A robot's forearm rolls 300° each way at up to 170°/s, driven by gears in oil, and two motor leads pass through the middle of those gears. We need a piece that turns with the forearm spindle and keeps the oil away from the leads. Zero is the floor of its seat in the spindle, which is 45 mm in bore and 24 mm deep. From there the piece passes through a hollow gear shaft of 48 mm bore that spins at up to 1,840 rpm, and then through a lip seal for a 45 mm shaft, between 147 and 155 mm. The seal is pushed over the piece's free end at assembly. A plug 26 mm across must pass through the bore. Quantity is 1,000 a year.

A lip seal wears a groove in soft or rough steel, so the surface under it decides the material. C45 can be hardened just where the seal runs and then ground. Starting from thick-walled tube saves boring out a solid bar.

The outside is 45 mm, as the seal asks, and leaves 1.5 mm all round inside the spinning shaft. The bore is 40 mm, so the 26 mm plug goes through easily and the wall is still 2.5 mm.

The first 24 mm are 45.07 mm across and press into the spindle's seat, which both holds the tube and closes the joint without a thread or an O-ring. Just beyond, the diameter drops to 45.00. The tube is 159 mm long and so stands 4 mm past the seal. The last 3.2 mm taper from 45 to 41.5 mm at 29° to the axis, with the edge at the 45 mm rounded, and begin 0.8 mm past the seal. A 1 mm chamfer at 45° would be too short and too steep for the lip: it brings the end down only to 43 mm, where a seal for a 45 mm shaft asks for 41.5 mm at 15 to 30°, and the lip can catch and fold as the seal goes on. The tube is pressed in from this end too, so the bore's chamfer here is only 0.25 mm and leaves a flat face 0.5 mm wide to push on; a 0.5 mm chamfer would leave half of that. At the other end a 0.5 mm chamfer starts the press fit.

The part in build123d (millimetres):

```python
"""Roll tube."""

import math
from typing import NamedTuple
from build123d import *

class Reducer(NamedTuple):
    """A cycloidal reducer: the back of the case's flange at z = 0, the carrier's mounting face at z = length."""
    d: float
    flange: float
    body: float
    bore: float
    length: float
    carrier: float
    shaft: float
    case_ring: tuple
    carrier_ring: tuple
    kg: float
    label: str
    case_share: float = 0.35  # of its mass

    @property
    def pilot(self):
        return self.bore + 8


def point(axis, at, level):
    """Across x a place is (y, z), across y (x, z), across z (x, y)."""
    return Vector({"x": (level, *at), "y": (at[0], level, at[1]), "z": (*at, level)}[axis])


LEAD = 0.5
PRESS = 0.07
ROLL_REDUCER = Reducer(222, 20, 178, 160, 80, 146, 70, (), (), 14, "hollow cycloidal reducer 222 x 80 without main bearings, 65 to 1, 1200 N m")
REAR_SEAL = (45, 65, 8)
CASE_FLOOR = 93
GEAR_COVER_FACE = 164
ROLL_BACK = CASE_FLOOR + ROLL_REDUCER.flange
SPINDLE_END = ROLL_BACK - ROLL_REDUCER.length
TUBE_BORE = 40
TUBE_SEAT = 24
TUBE_LENGTH = GEAR_COVER_FACE + 4 - SPINDLE_END + TUBE_SEAT
SEAL_TAPER = (41.5, 3.2)  # end diameter and length of the lead-in that spreads the seal's lip
ROLL_TUBE = [(TUBE_BORE, 0), (REAR_SEAL[0] + PRESS, 0, -LEAD), (REAR_SEAL[0] + PRESS, TUBE_SEAT), (REAR_SEAL[0], TUBE_SEAT + 1),
             (REAR_SEAL[0], TUBE_LENGTH - SEAL_TAPER[1], 1), (SEAL_TAPER[0], TUBE_LENGTH), (TUBE_BORE, TUBE_LENGTH, -LEAD / 2)]


def corners(outline):
    """Each corner as one point, the two ends of its chamfer, or the three points of its arc."""
    out = []
    for k, (u, v, *size) in enumerate(outline):
        p, r = Vector(u, v), size[0] if size else 0
        a, b = ((Vector(*outline[n % len(outline)][:2]) - p).normalized() for n in (k - 1, k + 1))
        half = math.radians(a.get_angle(b)) / 2
        if r > 0:
            out.append([p + a * (r / math.tan(half)), p + (a + b).normalized() * (r / math.sin(half) - r), p + b * (r / math.tan(half))])
        else:
            out.append([p - a * r, p - b * r] if r else [p])
    return out


def sketch(outline, plane=Plane.XY):
    ends = corners(outline)
    with BuildSketch(plane) as face:
        with BuildLine():
            for corner, following in zip(ends, ends[1:] + ends[:1]):
                if len(corner) > 1:
                    (ThreePointArc if len(corner) == 3 else Line)(*corner)
                Line(corner[-1], following[0])
        make_face()
    return face.sketch


def turned(profile, axis="z", at=(0, 0), mode=Mode.ADD):
    """Revolves a profile about an axis."""
    origin, radial, along = point(axis, at, 0), point(axis, (1, 0), 0), point(axis, (0, 0), 1)
    return revolve(sketch([(d / 2, *rest) for d, *rest in profile], Plane(origin, radial, radial.cross(along))), Axis(origin, along), mode=mode)


with BuildPart() as piece:
    turned(ROLL_TUBE)

result = piece.part
```
